- One small angle that ties covers to flat steel plates, or to 15 mm rubber mounts on them, at 20 places in a robot: 40,000 a year.
- Plate or mount side: an M4 screw, 12 mm from the face that the cover meets.
- Cover side: a fixing 10 mm above the plate or mount. At 12 places a 3.5 mm thread-forming screw goes through the bracket into a plastic boss. At 8 places an M3 screw comes from outside and needs a metal thread in the bracket.
- Load: 60 N across the upright at the cover's fixing, when the robot is bumped.
- Covers come off often for service, so the bracket must not bend or wear.
- Dry indoor air, with some cleaning water.

Forty thousand a year of one simple angle pay for a progressive die, which pierces, notches, bends and parts it from strip. The steel is DC01, 2 mm thick and zinc-plated after stamping.

The bracket is 16 mm wide, with a 19 mm foot and a 17 mm upright. With 60 N at the upper hole, 9 mm above the middle of the foot, the foot sees 60 × 9 / 7.7 = 70 MPa across its hole, well below yield.

The foot has a 4.5 mm hole for M4. The upright's hole is 4.2 mm, and that size does both jobs: it clears the 3.5 mm screw, and it is the seat for a self-clinching M3 nut. One die therefore serves all 20 places. Both holes keep 3.9 mm or more from the start of the bend's inside radius, so bending does not pull them oval.

The model, in CadQuery:

```python
"""Shell bracket."""

import cadquery as cq

CLEAR = {3: 3.4, 3.5: 4.2, 4: 4.5, 5: 5.5, 6: 6.6}  # clearance holes by screw size
THIN = 2
BRACKET_W, BRACKET_FOOT, BRACKET_H, BRACKET_HOLE = 16, 19, 17, (12, 10)

# The section of a bent strip, with an inside radius of one thickness.
part = (
    cq.Workplane("YZ")
    .moveTo(BRACKET_FOOT, 0)
    .lineTo(2 * THIN, 0)
    .tangentArcPoint((0, 2 * THIN), relative=False)
    .lineTo(0, BRACKET_H)
    .lineTo(THIN, BRACKET_H)
    .lineTo(THIN, 2 * THIN)
    .tangentArcPoint((2 * THIN, THIN), relative=False)
    .lineTo(BRACKET_FOOT, THIN)
    .close()
    .extrude(BRACKET_W / 2, both=True)
)

foot_hole = cq.Workplane("XY").center(0, BRACKET_HOLE[0]).circle(CLEAR[4] / 2).extrude(THIN)
wall_hole = cq.Workplane("XZ").center(0, BRACKET_HOLE[1]).circle(CLEAR[3.5] / 2).extrude(-THIN)

result = part.cut(foot_hole).cut(wall_hole)
```
